A 76 g motor, 27.7 mm in diameter and 38 mm long, spins a tube rotor at 6,000 rpm and has to hang softly in its base. Its upper face is the datum: a 10 mm boss rises from it at the centre, with M3 threads 8.5 mm either side, while four rubber grommets, each made for a 9 mm hole in 1.5 mm material, sit 21.5 mm lower on a 32 x 55 mm pattern, the 55 mm running in line with the threads. The part that links them, of which 20,000 a year are needed, must pass upward through a 22 x 37 mm opening at the motor, and any weight it adds low down steadies the drive against a rotating pull of up to 44 N from an unpaired tube.

The link has to drop 21.5 mm from motor face to grommets, so a strip bent like a hat does it: an 18 mm wide bridge over the motor, two legs and two feet. Steel gives weight for little money, and DC01 bends well. The grommets fix the thickness at 1.5 mm.

The legs stand 15 mm from the axis, 1.15 mm clear of the can, and pass the opening. Below it there is room, so each foot spreads to 66 x 28 mm. Together the feet add about 40 g of ballast at grommet level, where a narrow strip would add far less.

Inside bend radii equal the thickness, so the steel does not crack, and the 9 mm holes lie well away from the bends. A progressive die makes the holes, outline and bends in one run. Zinc plating follows, as DC01 comes uncoated and would rust on faces and edges alike.

The model, in CadQuery:

```python
"""Motor plate."""

import cadquery as cq

motor_length = 38
motor_z = 60
motor_boss_d = 10
motor_screw_r = 8.5
plate_t, plate_bend_r, plate_leg_y, plate_w, plate_foot, plate_corner_r = 1.5, 1.5, 15, 18, (66, 20, 48), 2
mount_pitch = (32, 55)
mount_z = 44
sleeve_length = 11
grommet_hole = 9
plate_z = mount_z - sleeve_length / 2
mounts = [(sx * mount_pitch[0] / 2, sy * mount_pitch[1] / 2) for sx in (1, -1) for sy in (1, -1)]
motor_screws = [(0, motor_screw_r), (0, -motor_screw_r)]

foot_w, foot_y, end_y = plate_foot
inner, outer = plate_leg_y, plate_leg_y + plate_t
foot = plate_z - motor_z - plate_t / 2  # underside of the feet

# outline seen from above, with rounded corners
outline = (
    cq.Workplane("XY")
    .box(plate_w, 2 * end_y, 2 * motor_length)
    .rarray(1, foot_y + end_y, 1, 2)
    .box(foot_w, end_y - foot_y, 2 * motor_length)
    .edges("|Z")
    .fillet(plate_corner_r)
)

# bent sheet: inside bends first, then outside bends
plate = (
    cq.Workplane("YZ", origin=(-foot_w, 0, 0))
    .polyline([
        (-end_y, foot), (-inner, foot), (-inner, 0),
        (inner, 0), (inner, foot), (end_y, foot),
        (end_y, foot + plate_t), (outer, foot + plate_t), (outer, plate_t),
        (-outer, plate_t), (-outer, foot + plate_t), (-end_y, foot + plate_t),
    ])
    .close()
    .extrude(2 * foot_w)
    .edges("|X")
    .edges("(>>Z[1] or >>Z[2]) and (not (<Y or >Y))")
    .fillet(plate_bend_r)
    .edges("|X")
    .edges("(<Z or >Z) and (not (<Y or >Y))")
    .fillet(plate_bend_r + plate_t)
    .intersect(outline)
)

result = (
    plate.faces(">Z")
    .workplane(origin=(0, 0, 0))
    .hole(motor_boss_d + 0.1)
    .pushPoints(motor_screws)
    .hole(3.2)
    .pushPoints(mounts)
    .hole(grommet_hole)
)
```
